A patient's pelvis leans sideways on a pad, and this post passes that load to the frame of a walking machine. Measured from the hip axis, the post stands 110 mm behind it, on a 12 mm aluminium plate with two 9 mm holes 22 mm apart fore and aft. The pad's 6 mm backing plate lies 69 mm away, parallel to the first. Between them a plastic cover, not to be loaded, has an opening of 43 x 33 mm. The pad is centred 45 mm behind the axis, its upholstery starts at 105 mm, and it takes up to 400 N. The pad must come off without disturbing the upholstery. Forty a year.

Only metal may carry the load, so the post has to bridge 69 mm and clear the cover. A piece of 40 x 30 mm 6061 bar does it, sawn to length and drilled at both ends, with 1.5 mm all round in the cover's opening.

Two M8 threads, 16 mm deep and 22 mm apart, take the screws through the frame plate.

At the pad end, two M6 threads sit 8 mm behind the post's centre, 16 mm apart. There the screw heads lie behind the upholstery, so a key reaches them. The offset also helps in strength. The pad's force acts 45 mm ahead of the post's front edge, and the screws now hold at 28 mm behind that edge instead of 20. Together they see 400 x 45 / 28 = 640 N, which is little for two M6.

The part in OpenSCAD (millimetres):

```openscad
// Hip pad post. Stands on the hip plate and passes clear through the inner cover, so that the pelvis leans on metal only

$fn = 96;

PITCH = [[6, 1], [8, 1.25]];  // ISO 261
HIP_POST = [40, 30, 69];
HIP_POST_X = -110;
HIP_POST_BOLT = 11;
HIP_POST_SCREW = 8;
eps = 0.01;

// A hole down from z = 0.
module drill(d, depth) {
    translate([0, 0, -depth])
        cylinder(d = d, h = depth + eps);
}

// Blind threads, drilled three pitches deeper.
module tap(d, depth) {
    pitch = lookup(d, PITCH);
    drill(round((d - pitch) * 10) / 10, depth + 3 * pitch);
    drill(d, depth);
}

HIP_POST_BOLTS = [for (x = [-1, 1] * HIP_POST_BOLT) [HIP_POST_X + x, 0]];
HIP_POST_SCREWS = [for (y = [-1, 1] * HIP_POST_SCREW) [HIP_POST_X - HIP_POST_SCREW, y]];

length = HIP_POST[2];

difference() {
    translate([HIP_POST_X, 0, 0])
        cube(HIP_POST, center = true);

    for (p = HIP_POST_BOLTS)
        translate([p[0], p[1], length / 2])
            tap(8, 16);

    for (p = HIP_POST_SCREWS)
        translate([p[0], p[1], -length / 2])
            rotate([180, 0, 0])
                tap(6, 16);
}
```
